Coins leave a sorting plate through eight windows and must reach eight bins without mixing or sticking. Design the piece between them; 20,000 a year. Heights are from the table, radii from the vertical axis, angles from the front.

- Plate: its track is 136 mm high at the axis and rises 30° to the front. The windows' dividing bars lie plumb over 0°, ±21°, ±42° and ±63°. Measured along the plate, the windows start 85.4 mm from the axis and end 100.8 to 110.3 mm from it, depending on the coin; seen from above, they start at 74 mm at the front. Keep 13.5 mm below the track, measured square to it, for a sensor board.
- Housing panel: stay below 176 mm outside radius 113.6 mm.
- Bins: rims at 101 mm, open from radius 84 to 170 mm, 21° each.
- Support: three posts at radius 62 mm. The one at 0° is 149.8 mm high, those at ±63° are 130.3 mm. Each takes an upright 2.9 mm screw.

The largest coin is 25.75 mm across. Coins fall singly, so loads are small.

All eight channels are one ABS injection moulding, so there are no joints to catch a coin. One mould half forms the channels and the other the outside.

The dividers stand plumb under the bars between the windows. They are 4 mm thick at the foot and narrow upward, which gives draft and leaves little edge for a coin to land on.

The windows at the front lie closer to the axis than the bins do. The inner face therefore drops almost plumb, then slopes outward at about 51° from radius 74 to 86 mm. The outlets are 27.8 mm wide radially, so even a 25.75 mm coin lying flat gets through. They end at 106 mm, 5 mm above the bins.

Walls are 2 mm. Three ears, 3 mm thick, sit on the posts, and the space above each is open for its screw and the screwdriver.

The model, in FreeCAD:

```python
"""Chutes."""

import FreeCAD as App
import Part
from FreeCAD import Vector
from math import cos, radians, sin, tan

DRAFT = 1
CLEAR_D = 3.3
BINS = 8
BIN_PITCH = 21
BIN_ANGLES = [BIN_PITCH * ((BINS - 1) / 2 - k) for k in range(BINS)]
DIVIDERS = [a - BIN_PITCH / 2 for a in BIN_ANGLES[:-1]]
CHUTE_Z, CHUTE_WALL, DIVIDER_T, CHUTE_END_X, CHUTE_END_LEAN, CHUTE_DROP = 106, 2, 4, -15.5, 8, 13.5
CHUTE_IN = [(86.1, CHUTE_Z), (86, 109), (74, 124), (73, 200)]  # faces that guide the coins
CHUTE_OUT = [(113.9, CHUTE_Z), (114.6, 176)]  # no outlet is narrower than the largest coin
EARS, EAR_R, EAR, EAR_MIDDLE, EAR_DROP = DIVIDERS[::3], 62, (18, 16, 3), -4.5, 22
TILT = 30
PLATE_Z = 136

ORIGIN, X, Y, Z = Vector(0, 0, 0), Vector(1, 0, 0), Vector(0, 1, 0), Vector(0, 0, 1)


def slope(angle):
    return tan(radians(angle))


def polar(r, angle, z=0):
    return Vector(-r * cos(radians(angle)), -r * sin(radians(angle)), z)


def under_track(point, drop):
    return Vector(point.x, point.y, PLATE_Z - point.x * slope(TILT) - drop)


EAR_SEATS = [under_track(polar(EAR_R, a), EAR_DROP) for a in EARS]


def turned(points, start=-180, end=180):
    """A profile of (r, z) points, revolved between two angles."""
    outline = Part.makePolygon([polar(r, start, z) for r, z in points + points[:1]])
    return Part.Face(outline).revolve(ORIGIN, Z, end - start)


def drafted(length, width, height):
    """A block that stands centred on the origin and narrows upwards."""
    x, y, d = length / 2, width / 2, height * slope(DRAFT)
    block = Part.makeWedge(-x, 0, -y, d - y, d - x, x, height, y, y - d, x - d)
    return block.rotated(ORIGIN, X, 90)


def trough(grow=0):
    """The room in the chutes, before it is divided; grown by the wall, their outside."""
    inner, outer = (
        [(r + side * grow, z - 0.4 * grow * (0 < k < len(face) - 1)) for k, (r, z) in enumerate(face)]
        for side, face in ((-1, CHUTE_IN), (1, CHUTE_OUT))
    )
    body = turned(outer + [(outer[-1][0], inner[-1][1])] + inner[::-1], -100, 100)
    end = Part.makeBox(600, 600, 300, Vector(-300, -300, 0))
    end = end.rotated(ORIGIN, Y, CHUTE_END_LEAN - 90)
    return body.common(end.translated(Vector(CHUTE_END_X + grow, 0, CHUTE_Z)))


def above_chutes():
    """Room for the sensor board and the housing panel."""
    r, z = CHUTE_OUT[-1]
    room = Part.makeBox(600, 600, 200, Vector(-300, -300, -CHUTE_DROP))
    room = room.rotated(ORIGIN, Y, TILT).translated(Vector(0, 0, PLATE_Z))
    return room.fuse(turned([(r - 1, z), (300, z), (300, z + 50), (r - 29, z + 50)]))


def over_ear(seat, angle):
    room = drafted(EAR[0] + 1.3, EAR[1] + 1.3, 40).rotated(ORIGIN, X, 180)
    room = room.translated(Vector(EAR_MIDDLE, 0, 41.5))
    return room.rotated(ORIGIN, Z, angle).translated(seat)


def ear(seat, angle):
    plate = Part.makeBox(*EAR, Vector(EAR_MIDDLE - EAR[0] / 2, -EAR[1] / 2, 0))
    plate = plate.cut(Part.makeCylinder(CLEAR_D / 2, EAR[2]))
    return plate.rotated(ORIGIN, Z, angle).translated(seat)


channels = trough()
for a in DIVIDERS:
    divider = drafted(60, DIVIDER_T, 85).rotated(ORIGIN, Z, a)
    channels = channels.cut(divider.translated(polar(90, a, CHUTE_Z)))

chutes = trough(CHUTE_WALL)
for p, a in zip(EAR_SEATS, EARS):
    chutes = chutes.cut(over_ear(p, a))
for p, a in zip(EAR_SEATS, EARS):
    chutes = chutes.fuse(ear(p, a))
chutes = chutes.cut(channels).cut(above_chutes())

result = chutes.removeSplitter()
Part.show(result)
```
